The electronics of a robot arm's base must come out for service while the arm stands. This part is the floor they ride on; it slides out to the rear like a drawer.

- It runs between two side walls 300 mm apart, on square bars fixed to them. Further bars above keep it from tipping; the height between lower and upper bars is 8.5 mm.
- End panels, 2 mm thick, close the housing in front and behind, with inner faces 530 mm apart. Each is fixed to this part by three M4 x 12 screws, in the middle and 120 mm to both sides.
- The control board stands on eight M3 screws: 63 and 159 mm from the rear edge, at 29 and 137 mm to both sides of the centre line.
- Load: board and rear panel, under 1 kg.
- Dry, indoors. 20 a year.

The load is small, so the fastenings decide the thickness. The end panels screw into the plate's edges. In 8 mm plate an M4 thread keeps 2 mm of metal above and below, and 8 mm still slides in the 8.5 mm between the bars. Thinner sheet would need folded flanges or brackets. The price is mass: 530 x 299 x 8 mm of aluminium is 3.4 kg, more than the load asks for.

The plate is 299 mm wide, which leaves 0.5 mm of play on each side. It is 530 mm long, so both panels close on its edges.

The edge threads are 12 mm deep, for screws that reach 10 mm past the panel. The eight M3 holes go right through and are tapped, so the board needs no nuts underneath.

The outline is laser-cut from 6061-T6, the holes are drilled and tapped in a jig, and the plate is anodised. None of this needs tooling worth mentioning at 20 a year.

CAD program (CadQuery, mm):

```python
"""Floor plate. x points to the front, y across from the centre line; the rear edge lies at x = -420 and the underside at z = 0."""

import cadquery as cq

FRONT = 110
REAR = -420
WIDTH = 300
PLATE = 8
PANEL_SCREWS = (-120, 0, 120)
FLOOR_W = WIDTH - 1  # the floor is a drawer
EDGE_THREAD = 12  # depth of the M4 threads in the plate's edges
PITCH = {3: 0.5, 4: 0.7, 5: 0.8, 8: 1.25, 12: 1.5}
RUN_OUT = 2.5  # drilled beyond a blind thread
BOARD_X = -315
BOARD_HOLES = [(x, y) for x in (-42, 54) for y in (-137, -29, 29, 137)]
END_HOLES = [((x, y), (way, 0)) for x, way in ((FRONT, 1), (REAR, -1)) for y in PANEL_SCREWS]  # place, outward
BOARD_SCREWS = [(BOARD_X + x, y) for x, y in BOARD_HOLES]


def housing_plate(width, threads):
    part = cq.Workplane("XY", origin=(REAR, 0, 0)).box(FRONT - REAR, width, PLATE, centered=(False, True, False))
    for at, out in threads:
        edge = cq.Workplane(cq.Plane(origin=(*at, PLATE / 2), normal=(*out, 0)))
        part = part.copyWorkplane(edge).pushPoints([(0, 0)]).hole(4, EDGE_THREAD)
        part = part.copyWorkplane(edge).pushPoints([(0, 0)]).hole(4 - PITCH[4], EDGE_THREAD + RUN_OUT)
    return part


result = (
    housing_plate(FLOOR_W, END_HOLES)
    .copyWorkplane(cq.Workplane("XY", origin=(0, 0, PLATE)))
    .pushPoints(BOARD_SCREWS)
    .hole(3)
)
```
